- A ring round the propeller of a small underwater thruster. It guides the water, guards the blades and carries the whole thruster on the vehicle.
- Datum: the shaft axis, with z = 0 at the motor housing's face and z positive downstream.
- Propeller: 58 mm across, its blades centred at z = 14.
- The housing has four arms, at 45° to the mounting side. Their square tips are 6 mm wide, end at radius 31.4 and are centred at z = −1.5. Each takes a radial 2.2 mm tapping screw.
- The vehicle's mounting plate is flat, 37 mm from the axis, with four M3 clearance holes on a 14 mm square centred at z = 13.
- Load: 15 N along the axis, either way, and up to 0.25 N·m about it.
- The duct must come off for access to the propeller.
- Immersed, fresh or salt water. Eight a year.

All the thrust leaves through one side of this ring, so guide, guard and bracket are one piece. Eight a year would never repay a mould, and printing in PA12 powder gives the flared bore, pad and pockets together.

The throat is 60 mm, which leaves 1 mm at the blade tips. It is straight from z = 4 to 21, past the blades' whole depth, and flares upstream into a rounded lip. Outside it is 68 mm, a 4 mm wall.

The 22 mm square pad stands out to the plate at 37 mm. Thrust tips it with 15 × 37 = 555 N·mm, or about 20 N on each of four M3 inserts set in hot. Their 5.5 mm holes leave 1.9 mm of wall to the throat.

Four pockets, 6.3 mm wide and open at the inlet end, take the arm tips. The duct slides on along the axis until the pockets stop it, and four radial screws hold it. The pocket floors lie at radius 31.55. At 31.4, just where the arm tips end, two printed parts would have no radial play and might jam; 31.55 gives 0.3 mm across opposite tips, as in the pockets' width, and still leaves 2 mm under the screw heads.

The part in CadQuery (millimetres):

```python
"""Duct."""

import cadquery as cq

DUCT_D, THROAT_D, DUCT_FROM, DUCT_TO, DUCT_WAIST, DUCT_EXIT_D = 68, 60, -6, 28, 13, 65
PAD_X, PAD_W, PAD_Z, PAD_PITCH, INSERT_D, INSERT_HOLE = 37, 22, 13, 14, 4, 5.5
ARMS, ARM_TIP_R, ARM_TIP_W, ARM_SCREW_Z, ARM_SEAT_R = 4, 31.4, 6, -1.5, 33.6
PRINT_FIT = 0.3
POCKET_R = ARM_TIP_R + PRINT_FIT / 2  # the pockets' floors stand clear of the arm tips, so that the duct slides on and off

r, throat, lip = DUCT_D / 2, THROAT_D / 2, 1
duct = (
    cq.Workplane("XZ")
    .moveTo(r, DUCT_FROM + lip)
    .lineTo(r, DUCT_WAIST)
    .tangentArcPoint((DUCT_EXIT_D / 2, DUCT_TO), relative=False)
    .lineTo(throat + lip, DUCT_TO)
    .lineTo(throat, DUCT_TO - 7)
    .lineTo(throat, DUCT_FROM + 10)
    .tangentArcPoint((r - 2 * lip, DUCT_FROM + lip), relative=False)
    .threePointArc((r - lip, DUCT_FROM), (r, DUCT_FROM + lip))
    .close()
    .revolve(360, (0, 0, 0), (0, 1, 0))
)

pad = (
    cq.Workplane("XY")
    .box(PAD_X - throat + 2, PAD_W, PAD_W, centered=(False, True, True))
    .edges("|X")
    .fillet(4)
    .translate((throat - 2, 0, PAD_Z))
    .cut(cq.Workplane("XY").circle(throat + lip).extrude(DUCT_TO))
)
duct = duct.union(pad)

# An arm's pocket, with its screw hole and the seat of the screw's head
pocket = (
    cq.Workplane("XY")
    .box(POCKET_R - throat + 2, ARM_TIP_W + PRINT_FIT, 10, centered=(False, True, False))
    .translate((throat - 2, 0, ARM_SCREW_Z + ARM_TIP_W / 2 - 10))
)
screw = (
    cq.Workplane("YZ", origin=(ARM_TIP_R, 0, ARM_SCREW_Z))
    .circle(2.4 / 2)
    .extrude(ARM_SEAT_R - ARM_TIP_R)
)
head = cq.Workplane("YZ", origin=(ARM_SEAT_R, 0, ARM_SCREW_Z)).circle(4.6 / 2).extrude(1)
arm = pocket.union(screw).union(head)
for k in range(ARMS):
    duct = duct.cut(arm.rotate((0, 0, 0), (0, 0, 1), 45 + k * 360 / ARMS))

inserts = (
    cq.Workplane("YZ", origin=(PAD_X, 0, PAD_Z))
    .rarray(PAD_PITCH, PAD_PITCH, 2, 2)
    .circle(INSERT_D / 2)
    .extrude(-INSERT_HOLE)
)

result = duct.cut(inserts)
```
